- Base of a hand-operated robot tool changer: bolts to the wrist and feeds twelve air lines at 6 bar. 600 a year.
- Datum: top face and centre axis; 200 mm across, at most 30 mm thick, light.
- Wrist: 63 mm centring, 6 mm deep; six M10 from the wrist side, or six M8 cap screws from the top with their heads sunk, on 178 mm, from 15°; 6 mm dowel at 66 mm radius, 345°.
- G1/4 hose ports every 30°. Each line leaves upward at 43.3 mm radius, under a 20 mm spigot foot sealed by a 13 × 2 O-ring.
- A collar with a 131.9 mm pilot sits 2.5 mm deep, held by eleven M6 screws from below at 54.5 mm radius, every 30°. The twelfth place, at 165°, has a 6 mm dowel, pressed 10.5 mm into the body.
- Six 19.94 mm steel pins at 84 mm radius, from 45°, reach 18.7 mm deep. Those at 105°, 225° and 345° locate, with 2,381 N of shear each; the pins' plate may be 40 K warmer or colder.
- Latch at 22.5°, 4 mm down: a 5 mm shoulder screw with M4 thread, knocked with 150 N 34 mm outside the rim. Its 2.5 mm guide pin runs 6.5 mm below the screw.
- Lock ring on top: a 4 mm stop pin at 95 mm radius, 201.5°, pressed 9 mm deep. Second lock: an M5 set screw through the rim at 45°, 5.5 mm down, holds the pin there.
- Options, each on a flat: a signal module at 225° (two M3 16 mm apart, 10.5 mm down, and two 3 mm pins 20 mm apart, 4.5 mm down) and a lock switch at 165° (two M3 16 mm apart, 5 mm down).

The body is light, yet full of bores, so it is 6061-T6: turned from a slug, milled, drilled in an indexing jig and hard anodised against the steel pins.

At 25 mm thick it takes 21 mm pin bores and keeps 4 mm under them. The locating bores are 20 mm, drawn out 0.16 mm along the radius, because 40 K moves a pin by 84 × 23.6e-6 × 40 = 0.08 mm. Round the circle they stay tight. The other three are 20.3 mm and carry no shear.

Each port sits on a flat, 16 mm below the top. A 6 mm drilling runs inward and meets a 7 mm riser. The O-ring grooves are 1.5 mm deep for the 2 mm cord.

The latch screw's shoulder goes 10 mm into a 5.03 mm bore, so the 5 mm shoulder takes the knock and not the thread: 150 × 34 / 12.3 = 415 MPa.

The part in CadQuery (millimetres):

```python
"""Body. The robot half's body; its wrist face lies on z = 0."""

import math
import cadquery as cq


class Thread:
    def __init__(self, d, pitch, core):
        self.d, self.pitch, self.core = d, pitch, core


M3, M4, M5 = Thread(3, 0.5, 2.5), Thread(4, 0.7, 3.3), Thread(5, 0.8, 4.2)
M10 = Thread(10, 1.5, 8.5)
G14 = Thread(13.157, 1.337, 11.8)  # pipe thread G1/4, ISO 228
M6_CLEAR = 6.6
DRILL_POINT, JIG_POINT = 140, 118  # carbide drills, and twist drills
EDGE = 0.5  # chamfer on turned edges
MOUTH = 0.4  # chamfer on holes
REAM_STOCK, REAM_SHORT = 0.2, 0.6
PRESS = 0.02  # a dowel's seat is reamed this much under, and the dowel is pressed to height under a gauge sleeve
OUTER_D = 200
PLATE_T = 25
BORE_D = 50
BORE_STEP, BORE_STEP_Z = 0.5, 11  # the body's bore is this much narrower on each side toward the wrist
CENTRING_D, CENTRING_DEPTH = 63, 6  # centring recess 63 H7, as on ISO 9409-1-100; the bolt circle is the changer's own
FIXINGS, FIXING_R, FIXING_ANGLE = 6, 89, 15
FIXING_CBORE_D, FIXING_CBORE_DEPTH = 14.5, 9  # takes an ISO 4762 M8 head, class 8.8 at 20 N m
FIXING_LAND = 2.5  # the M10 thread ends this far under the M8 head, which so has a whole seat
FIXING_THREAD = PLATE_T - FIXING_CBORE_DEPTH - FIXING_LAND
DOWEL_D, DOWEL_R, DOWEL_ANGLE = 6, 66, 345
DOWEL_DEPTH = 9
FLAT_R, FLAT_EDGE = 99, 0.3
MODULE_ANGLE = 225
MODULE_SCREW_PITCH, MODULE_SCREW_DROP = 16, 10.5  # signal module's seat, below the mating face
MODULE_PIN_PITCH, MODULE_PIN_DROP, MODULE_PIN_D = 20, 4.5, 3
MODULE_THREAD, MODULE_HOLE = 4.5, 6
SWITCH_ANGLE, SWITCH_DROP, SWITCH_HOLE = 165, 5, 12  # flat for the optional lock switch; its screw holes break into a pin bore
LINES, LINE_R = 12, 43.3
PORT_THREAD, PORT_HOLE = 11, 14
DUCT_D, DUCT_END_R = 6, 44
RISER_D, RISER_PAST = 7, 3.5  # axial hole, and how far it runs past the duct's axis
BODY_PORT_Z = 9
PINS, PIN_R, PIN_ANGLE = 6, 84, 45
LOCATORS, LOCATOR_ANGLE = 3, PIN_ANGLE + 360 / PINS
PIN_BORE_D, PIN_BORE_LEAD = 20, 0.7
PIN_BORE_DEPTH, PIN_BORE_STRETCH, CLEAR_BORE_D = 21, 0.16, 20.3
STOP_R = 95
STOP_ANGLE = 201.5
STOP_PIN_D = 4
STOP_PIN_HOLE = 11
PILOT_SEAT_D, PILOT_DEPTH = 132, 2.5
COLLAR_HOLE_R = 54.5
KEY_ANGLE = 165  # the one place without a collar screw; the collar's dowel sits here
COLLAR_SCREW_ANGLES = [(KEY_ANGLE + k * 360 / LINES) % 360 for k in range(1, LINES)]
COLLAR_CBORE_D, COLLAR_CBORE_DEPTH = 11, 7
COLLAR_DOWEL_D = 6
COLLAR_DOWEL_HOLE = 12.5
GROOVE_W = 2.6
FOOT_GROOVE_D = 17.2
FOOT_GROOVE_DEPTH = 1.5
LATCH_ANGLE, LATCH_Z, LATCH_PITCH, LATCH_FLAT_R = 22.5, 21, 6.5, 99.5
GUIDE_HOLE_D, GUIDE_HOLE_DEPTH = 2.8, 10.5
STEM_SUNK = 10  # the shoulder stands in the body, so that a knock doesn't bend the thread's neck
STEM_THREAD, STEM_HOLE = 10, 12.5
STEM_BORE_D = 5.03
SET_ANGLE = PIN_ANGLE
SET_Z = 19.5
FLOOR_Z = PLATE_T - PILOT_DEPTH


def polar(r, angle):
    return r * math.cos(math.radians(angle)), r * math.sin(math.radians(angle))


def rim(angle, r, z):
    """A place on the rim: its Z points outward, and its X along the changer's axis."""
    return cq.Location(cq.Plane(origin=(*polar(r, angle), z), xDir=(0, 0, 1), normal=(*polar(1, angle), 0)))


def above(z):
    return cq.Location((0, 0, z))


def below(z):
    """The level z, for features that enter from the underside."""
    return cq.Location((0, 0, z), (1, 0, 0), 180)


def circle_of(level, r, angles):
    return [cq.Location((*polar(r, a), 0)) * level for a in angles]


def spaced(count, first=0):
    return [first + k * 360 / count for k in range(count)]


def turned(points):
    """The solid whose half section runs through (radius, z) points, revolved about Z."""
    return cq.Workplane("XZ").polyline(points).close().revolve(360, (0, 0, 0), (0, 1, 0))


def cut_at(part, places, tool):
    """Cuts the tool from the part at each place."""
    return part.cut(cq.Workplane("XY").pushPoints(places).eachpoint(lambda loc: tool.moved(loc)))


def hole(part, places, d, depth, mouth=MOUTH, flat=False, tip=DRILL_POINT):
    """A hole with a chamfered mouth at each place; it ends flat or in the drill's point."""
    r = d / 2
    point = 0 if flat else r / math.tan(math.radians(tip / 2))
    chamfer = [(r + mouth, 0), (r, -mouth)] if mouth else []
    drill = turned([(0, 1), (r + mouth, 1), *chamfer, (r, -depth), (0, -depth - point)])
    return cut_at(part, places, drill.val())


def tapped(part, places, thread, length, depth, mouth=MOUTH, tip=DRILL_POINT):
    """A blind tapped hole at each place."""
    part = hole(part, places, thread.d, length, mouth, flat=True)
    return hole(part, places, thread.core, depth, 0, tip=tip)


def pilot_drill(d):
    return round(d - REAM_STOCK, 1)


def reamed(part, places, d, depth, mouth=MOUTH):
    """A blind reamed hole at each place."""
    part = hole(part, places, d, depth - REAM_SHORT, mouth, flat=True)
    return hole(part, places, pilot_drill(d), depth, 0)


def module_places(face_z, inward):
    """Places of the two screws and the two pins of a signal module, on its flat."""
    screws = [rim(MODULE_ANGLE, FLAT_R, face_z + inward * MODULE_SCREW_DROP) * cq.Location((0, side * MODULE_SCREW_PITCH / 2, 0)) for side in (-1, 1)]
    pins = [rim(MODULE_ANGLE, FLAT_R, face_z + inward * MODULE_PIN_DROP) * cq.Location((0, side * MODULE_PIN_PITCH / 2, 0)) for side in (-1, 1)]
    return screws, pins


def module_seat(part, face_z, inward):
    part = flats(part, [MODULE_ANGLE])
    screws, pins = module_places(face_z, inward)
    part = tapped(part, screws, M3, MODULE_THREAD, MODULE_HOLE, 0, JIG_POINT)
    return hole(part, pins, MODULE_PIN_D, MODULE_HOLE, 0, tip=JIG_POINT)


def switch_places():
    return [rim(SWITCH_ANGLE, FLAT_R, PLATE_T - SWITCH_DROP) * cq.Location((0, side * MODULE_SCREW_PITCH / 2, 0)) for side in (-1, 1)]


def fixing_holes(part, mating_face, back):
    """M10 from the back, or an M8 cap screw through the thread's core from the mating face."""
    angles = spaced(FIXINGS, FIXING_ANGLE)
    part = hole(part, circle_of(mating_face, FIXING_R, angles), FIXING_CBORE_D, FIXING_CBORE_DEPTH, flat=True)
    part = hole(part, circle_of(mating_face * above(-FIXING_CBORE_DEPTH), FIXING_R, angles), M10.core, PLATE_T, flat=True)
    return hole(part, circle_of(back, FIXING_R, angles), M10.d, FIXING_THREAD, flat=True)


def flats(part, angles, r=FLAT_R):
    """Flats on the rim, with both edges broken."""
    inner, outer = r - FLAT_EDGE, OUTER_D / 2 + 1
    cutter = (
        cq.Workplane("XZ")
        .polyline([(inner, 0), (outer, 0), (outer, PLATE_T), (inner, PLATE_T), (r, PLATE_T - FLAT_EDGE), (r, FLAT_EDGE)])
        .close()
        .extrude(OUTER_D / 10, both=True)
    )
    for angle in angles:
        part = part.cut(cutter.rotate((0, 0, 0), (0, 0, 1), angle))
    return part


PIN_MOUTH_D = PIN_BORE_D + 2 * PIN_BORE_LEAD

outer, bore, centring, seat = OUTER_D / 2, BORE_D / 2, CENTRING_D / 2, PILOT_SEAT_D / 2
narrow = bore - BORE_STEP
body = turned([
    (centring + EDGE, 0), (outer - EDGE, 0), (outer, EDGE), (outer, PLATE_T - EDGE), (outer - EDGE, PLATE_T),
    (seat + EDGE, PLATE_T), (seat, PLATE_T - EDGE), (seat, FLOOR_Z), (bore + EDGE, FLOOR_Z), (bore, FLOOR_Z - EDGE),
    (bore, BORE_STEP_Z + BORE_STEP), (narrow, BORE_STEP_Z), (narrow, CENTRING_DEPTH + EDGE), (narrow + EDGE, CENTRING_DEPTH),
    (centring, CENTRING_DEPTH), (centring, EDGE)])

# Air lines
body = flats(body, spaced(LINES))
ports = [rim(a, FLAT_R, BODY_PORT_Z) for a in spaced(LINES)]
body = tapped(body, ports, G14, PORT_THREAD, PORT_HOLE, tip=JIG_POINT)
body = hole(body, ports, DUCT_D, FLAT_R - DUCT_END_R, 0, tip=JIG_POINT)
body = hole(body, circle_of(above(FLOOR_Z), LINE_R, spaced(LINES)), RISER_D, FLOOR_Z - BODY_PORT_Z + RISER_PAST)
body = body.cut(
    cq.Workplane("XY", origin=(0, 0, FLOOR_Z))
    .polarArray(LINE_R, 0, 360, LINES)
    .circle(FOOT_GROOVE_D / 2)
    .circle(FOOT_GROOVE_D / 2 - GROOVE_W)
    .extrude(-FOOT_GROOVE_DEPTH)
)

# Bores for the lock pins, and the second lock's thread
top = cq.Workplane("XY", origin=(0, 0, PLATE_T))
body = body.cut(
    top.polarArray(PIN_R, LOCATOR_ANGLE, 360, LOCATORS)
    .slot2D(PIN_BORE_STRETCH + PIN_BORE_D, PIN_BORE_D)
    .extrude(-PIN_BORE_DEPTH)
)
body = body.cut(
    cq.Workplane("XY", origin=(0, 0, PLATE_T))
    .polarArray(PIN_R, PIN_ANGLE, 360, PINS - LOCATORS)
    .circle(CLEAR_BORE_D / 2)
    .extrude(-PIN_BORE_DEPTH)
)
pin_mouth = cq.Solid.makeCone(
    PIN_MOUTH_D / 2 - 2 * PIN_BORE_LEAD, PIN_MOUTH_D / 2, 2 * PIN_BORE_LEAD, cq.Vector(0, 0, -2 * PIN_BORE_LEAD)
)
body = cut_at(body, circle_of(above(PLATE_T), PIN_R, spaced(PINS, PIN_ANGLE)), pin_mouth)
body = hole(body, [rim(SET_ANGLE, outer, SET_Z)], M5.d, outer - PIN_R, flat=True)

# Fixing to the wrist
body = fixing_holes(body, above(PLATE_T), below(0))
body = reamed(body, circle_of(below(0), DOWEL_R, [DOWEL_ANGLE]), DOWEL_D, DOWEL_DEPTH)

# Collar screws and dowel, stop pin
collar_screws = circle_of(below(0), COLLAR_HOLE_R, COLLAR_SCREW_ANGLES)
body = hole(body, collar_screws, COLLAR_CBORE_D, COLLAR_CBORE_DEPTH, flat=True)
body = hole(body, collar_screws, M6_CLEAR, PLATE_T, 0, flat=True)
body = reamed(body, circle_of(above(FLOOR_Z), COLLAR_HOLE_R, [KEY_ANGLE]), COLLAR_DOWEL_D - PRESS, COLLAR_DOWEL_HOLE)
body = reamed(body, circle_of(above(PLATE_T), STOP_R, [STOP_ANGLE]), STOP_PIN_D - PRESS, STOP_PIN_HOLE)

# Latch stem and guide
body = flats(body, [LATCH_ANGLE], LATCH_FLAT_R)
stem = [rim(LATCH_ANGLE, LATCH_FLAT_R, LATCH_Z)]
body = hole(body, stem, STEM_BORE_D, STEM_SUNK, flat=True)
body = tapped(body, stem, M4, STEM_SUNK + STEM_THREAD, STEM_SUNK + STEM_HOLE, 0)
body = hole(body, [rim(LATCH_ANGLE, LATCH_FLAT_R, LATCH_Z - LATCH_PITCH)], GUIDE_HOLE_D, GUIDE_HOLE_DEPTH)

# Seats of the optional signal module and lock switch
body = module_seat(body, PLATE_T, -1)
body = flats(body, [SWITCH_ANGLE])
body = tapped(body, switch_places(), M3, MODULE_THREAD, SWITCH_HOLE, 0, JIG_POINT)

result = body
```
